Task: the plate clamped on a plane's blade to break the shaving close behind the edge, so that curly grain doesn't tear.

Measure up the blade from its cutting edge. The blade is 50 mm wide. Your plate is held by an M8 × 1 screw at 85 mm, which comes through the blade's slot from behind and must not stand above your plate. At 62.5 mm a fixed screw with an 11 mm head stays in the plane while blade and plate are lifted off over it. Both also slide 2.5 mm down and 3.3 mm up past it.

At 104 mm a driving nose, 5 mm long and 7.6 mm wide, rises 2.8 mm above the blade's face. It must move your plate with little slack, while the blade can tilt 1° in its plane. A clamp presses with about 260 N between 16 and 20 mm, and a spring bears up to 126 mm. Users will want to dress the front edge. 1,500 a year.

Shavings creep under any gap, so the front edge must bear first. The plate starts 1 mm behind the cutting edge. It is arched 0.5 mm at 18 mm, under the clamp, and its lip is undercut 1°. The lip's front is honed at 45°. The plate is formed 1.5° further than its clamped shape, so as the screw draws the plate down, the blade springs the lip up by about 17 × sin 1.5° = 0.45 mm.

It is 3 mm thick, which gives three turns of the fine M8 thread and covers the driving nose. An opening 24 × 13 mm passes the fixed screw's head.

The nose's window is 5.06 mm long at its middle, for 0.06 mm of play. It widens toward its ends, so the blade can tilt without jamming. A laser holds only about ±0.1 mm here, so the window is cut 0.3 mm small all round and then milled to size.

Mild steel S235 is laser cut, arched and tapped, and the lip is milled and ground last. It stays soft, so that users can dress it.

The model, in CadQuery:

```python
"""Cap iron."""

import cadquery as cq

M8 = 8
WIDTH = 63
BLADE_W = 50
BLADE_EYE_AT = 62
IRON_T, IRON_SETBACK, IRON_LIP, IRON_LIP_ANGLE, IRON_HONE = 3, 1, 0.4, 20, 45
IRON = [(IRON_SETBACK, BLADE_W / 2), (117, BLADE_W / 2), (128.5, 20.5, 4), (133, 0, 55)]
IRON_EYE_L, IRON_EYE_W = 24, 13
IRON_HUMP, IRON_KNEE, IRON_RISE, IRON_BEND_R, IRON_UNDERCUT, IRON_LIP_STOCK = 18, 35, 0.5, 4, 1, 0.1
IRON_ARCH = [(IRON_SETBACK, -IRON_LIP_STOCK), (IRON_HUMP, IRON_RISE), (IRON_KNEE, 0), (IRON[-1][0], 0)]
IRON_SCREW_AT = 85
YOKE_AT = 104
YOKE_TIP_D = 5
TIP_PLAY = 0.04
WINDOW_L = YOKE_TIP_D + TIP_PLAY
WINDOW_W, WINDOW_R, WINDOW_FLARE, WINDOW_WAIST_R = 15.5, 1.5, 0.2, 30  # the window widens to its ends, so that the blade can skew
WINDOW = [(YOKE_AT - WINDOW_L / 2, 0, WINDOW_WAIST_R), (YOKE_AT - WINDOW_L / 2 - WINDOW_FLARE, WINDOW_W / 2, WINDOW_R),
          (YOKE_AT + WINDOW_L / 2 + WINDOW_FLARE, WINDOW_W / 2, WINDOW_R), (YOKE_AT + WINDOW_L / 2, 0, WINDOW_WAIST_R)]


def mirrored(half):
    """The whole of an outline that is symmetric about its x axis."""
    return [(x, -y, *radius) for x, y, *radius in half if y] + half[::-1]


def outline(corners):
    points = [c[:2] for c in corners]
    sketch = cq.Sketch().polygon(points + points[:1])
    for x, y, *radius in corners:
        if sum(radius):
            corner = cq.selectors.NearestToPointSelector((x, y, 0))
            sketch = sketch.reset().vertices(corner).fillet(sum(radius))
    return sketch.reset()


def across(corners, width):
    """A side outline, extruded evenly to both sides."""
    return cq.Workplane("XZ", origin=(0, width / 2, 0)).placeSketch(outline(corners)).extrude(width)


def cap_iron_eye():
    return cq.Workplane("XY", origin=(BLADE_EYE_AT, 0, -2 * IRON_T)).slot2D(IRON_EYE_L, IRON_EYE_W).extrude(4 * IRON_T)


inner, outer = IRON_BEND_R, IRON_BEND_R + IRON_T
under = [(x, z, radius) for (x, z), radius in zip(IRON_ARCH, (0, inner, outer, 0))]
over = [(x, z + IRON_T, radius) for (x, z), radius in zip(IRON_ARCH, (0, outer, inner, 0))]
plan = cq.Workplane("XY", origin=(0, 0, -2 * IRON_T))
iron = (
    across(under + over[::-1], WIDTH)
    .intersect(plan.placeSketch(outline(mirrored(IRON))).extrude(4 * IRON_T))
    .cut(cap_iron_eye())
    .cut(plan.placeSketch(outline(mirrored(WINDOW))).extrude(4 * IRON_T))
)

# The lip: its bevel, its honed face and its undercut
for z, angle, depth in ((IRON_LIP, IRON_LIP_ANGLE, IRON_T), (0, IRON_HONE, IRON_T), (0, IRON_UNDERCUT, -IRON_T)):
    iron = iron.cut(
        cq.Workplane("XY", origin=(IRON_SETBACK, 0, z))
        .transformed(rotate=(0, -angle, 0))
        .rect(2 * IRON_HUMP, WIDTH)
        .extrude(depth)
    )

iron = iron.cut(
    cq.Workplane("XY", origin=(IRON_SCREW_AT, 0, -2 * IRON_T)).circle(M8 / 2).extrude(4 * IRON_T)
)

result = iron
```
